A vacuum oven's cabinet needs its roof and right side closed, and the strip above a removable left panel. All of this is in view on the bench.

Datum: lower left front corner of the cabinet; x right, y back, z up.

- Cabinet: 660 wide, 400 deep, 480 high.
- Front and rear frames support it, with their top flanges at z 479 and right sides at x 659. Near the roof their faces stop 4 mm short of the cabinet's sides.
- The floor's right upstand also has its outer face at x 659.
- The left panel is flush with x 0 and ends at z 458.5. The front frame's left return reaches y 9; the rear frame starts at y 375.
- Two door hinges lie on the right side. Their M5 screws pass through at y 15, z 45.5, 75.5, 405 and 435, into threads behind the frame.
- Indoor use, in laboratories.
- Yearly number: 1,000.

Roof, right side and left strip are one folded sheet, so neither upper edge of the cabinet has a weld to dress before coating. The frames inside support the sheet, which lets me use 1 mm DC01, cut by laser and powder coated with the welded cabinet.

Both roof bends have 3 mm inside and 4 mm outside radius, and match the 4 mm by which the frames stop short. The right side runs down the full 480 mm and covers the floor's upstand.

On the left the sheet drops 21 mm to z 459, which leaves a 0.5 mm seam above the panel. A 10 mm lip turned inward keeps that long edge straight. It runs only from y 10 to y 373, because it would meet the frames at either end; there the strip goes on flat.

Four 6.6 mm holes pass the hinge screws. Their 0.8 mm of play round an M5 screw takes up scatter between this sheet and the threads behind.

The part in CadQuery (millimetres):

```python
"""Shell."""

import cadquery as cq

SKIN, PLATE, BEND_R = 1, 1.5, 1  # the two steel sheets and their inner bend radius
RELIEF = 1
CLEAR = {3: 3.4, 4: 4.5, 5: 5.5, 6: 6.6, 8: 9}  # clearance holes
WIDTH, DEPTH, HEIGHT, ROOF_R = 660, 400, 480, 4  # ROOF_R: the blend from the roof into each side
STRIP = 21
POST = 9
FLANGE, LIP = 24, 10
REAR_Y = DEPTH - SKIN  # outer face of the rear frame
LIP_END = REAR_Y - FLANGE - 2 * RELIEF
DOOR_BACK = -30
HINGE_ANGLE_L = 114
HINGE_Y = DOOR_BACK / 2
HINGE_Z = (PLATE + SKIN + BEND_R + HINGE_ANGLE_L / 2, HEIGHT - 2 * SKIN - BEND_R - HINGE_ANGLE_L / 2)
HINGE_SCREW_Y, SCREW_PAIR = 30, (-15, 15)


def block(xs, ys, zs):
    size = [abs(b - a) for a, b in (xs, ys, zs)]
    return cq.Workplane("XY").box(*size, centered=False).translate((min(xs), min(ys), min(zs)))


def stop_lip(body, t, edge, way):
    """Ends the lip beside the left panel short of both frames, where the strip runs out flat."""
    root = edge + way * (t + BEND_R + RELIEF)
    for end, lip, flat in ((0, POST + RELIEF, POST), (DEPTH, LIP_END, LIP_END + RELIEF)):
        body = body.cut(block((0, LIP), (end, lip), (edge, root)))
        body = body.union(block((0, t), (end, flat), (edge, root)))
    return body


HINGE_HOLES = [(HINGE_Y + HINGE_SCREW_Y, z + dz) for z in HINGE_Z for dz in SCREW_PAIR]

EDGE = HEIGHT - STRIP  # underside of the lip
BEND_END = SKIN + BEND_R

shell = (
    cq.Workplane("XZ")
    # outer face, from the foot of the right side to the lip
    .moveTo(WIDTH, 0)
    .lineTo(WIDTH, HEIGHT - ROOF_R)
    .tangentArcPoint((WIDTH - ROOF_R, HEIGHT), relative=False)
    .lineTo(ROOF_R, HEIGHT)
    .tangentArcPoint((0, HEIGHT - ROOF_R), relative=False)
    .lineTo(0, EDGE + BEND_END)
    .tangentArcPoint((BEND_END, EDGE), relative=False)
    .lineTo(LIP, EDGE)
    # inner face, back again
    .lineTo(LIP, EDGE + SKIN)
    .lineTo(BEND_END, EDGE + SKIN)
    .tangentArcPoint((SKIN, EDGE + BEND_END), relative=False)
    .lineTo(SKIN, HEIGHT - ROOF_R)
    .tangentArcPoint((ROOF_R, HEIGHT - SKIN), relative=False)
    .lineTo(WIDTH - ROOF_R, HEIGHT - SKIN)
    .tangentArcPoint((WIDTH - SKIN, HEIGHT - ROOF_R), relative=False)
    .lineTo(WIDTH - SKIN, 0)
    .close()
    .extrude(-DEPTH)
)
shell = stop_lip(shell, SKIN, EDGE, 1)

hinge_holes = (
    cq.Workplane("YZ", origin=(WIDTH - SKIN, 0, 0))
    .pushPoints(HINGE_HOLES)
    .circle(CLEAR[6] / 2)
    .extrude(SKIN)
)
shell = shell.cut(hinge_holes)

result = shell
```
